With the power off, a service engineer has to move the instrument's two slides by hand. Each slide's motor has a 5 mm shaft that stands 11 mm out of its rear, and this part goes on it. One turn moves the slide 1 mm, so a full 120 mm takes many turns of the fingers, sometimes in gloves.

The motor's case is 42 mm square, and its axis lies at least 33 mm above the deck. The part turns with the motor whenever the slide runs, at up to 10 turns a second, and must not rub on the case or catch a cable.

The screw's two sprung nuts and the 20 N that drive the table load its thread with about 70 N. With friction of 0.2 at 5 mm radius that is 70 N mm; with the motor's own drag, allow 100. Most parts near it are black, and the engineer should find it at a glance. Two per instrument make 200 a year.

A plain disc does this, as large as the motor allows. At 38 mm diameter it stays 2 mm inside the case's outline on every side. The fingers need 100 / 19 = 5.3 N at the rim.

It is 10 mm thick. Pushed on until it is flush with the shaft's end, it stands 1 mm off the case.

One M4 set screw in the rim holds it. From rim to shaft there are 16.5 mm, so a 16 mm screw ends 0.5 mm below the surface and nothing sticks out to catch a cable at speed. It has to hold 100 / 2.5 = 40 N at the shaft's surface.

I turn it from 6061 bar, with 1 mm chamfers on both rims for the fingers, and tap the cross hole in a jig. Aluminium keeps down the mass that the motor must start and stop, and it can be anodised yellow, which shows up among the black parts.

CAD program (build123d, mm):

```python
"""Motor knob."""

from build123d import *

MOTOR_SHAFT = 5
HAND_D = 38
HAND_T = 10
ON = (Align.CENTER, Align.CENTER, Align.MIN)
FLIP = Rot(180, 0, 0)
TO_Y = Rot(-90, 0, 0)


def bore(d, depth):
    """A flat-bottomed hole along -z."""
    return Solid.make_cylinder(d / 2, depth, Plane(FLIP))


def cut(tool, places):
    """Takes the tool out of the part that is being built, at each place."""
    add([place * tool for place in places], mode=Mode.SUBTRACT)


with BuildPart() as knob:
    Cylinder(HAND_D / 2, HAND_T, align=ON)
    chamfer(knob.edges().filter_by(GeomType.CIRCLE), 1)
    Hole(MOTOR_SHAFT / 2)
    cut(bore(4, HAND_D / 2), [Pos(0, HAND_D / 2, HAND_T / 2) * TO_Y])

result = knob.part
```
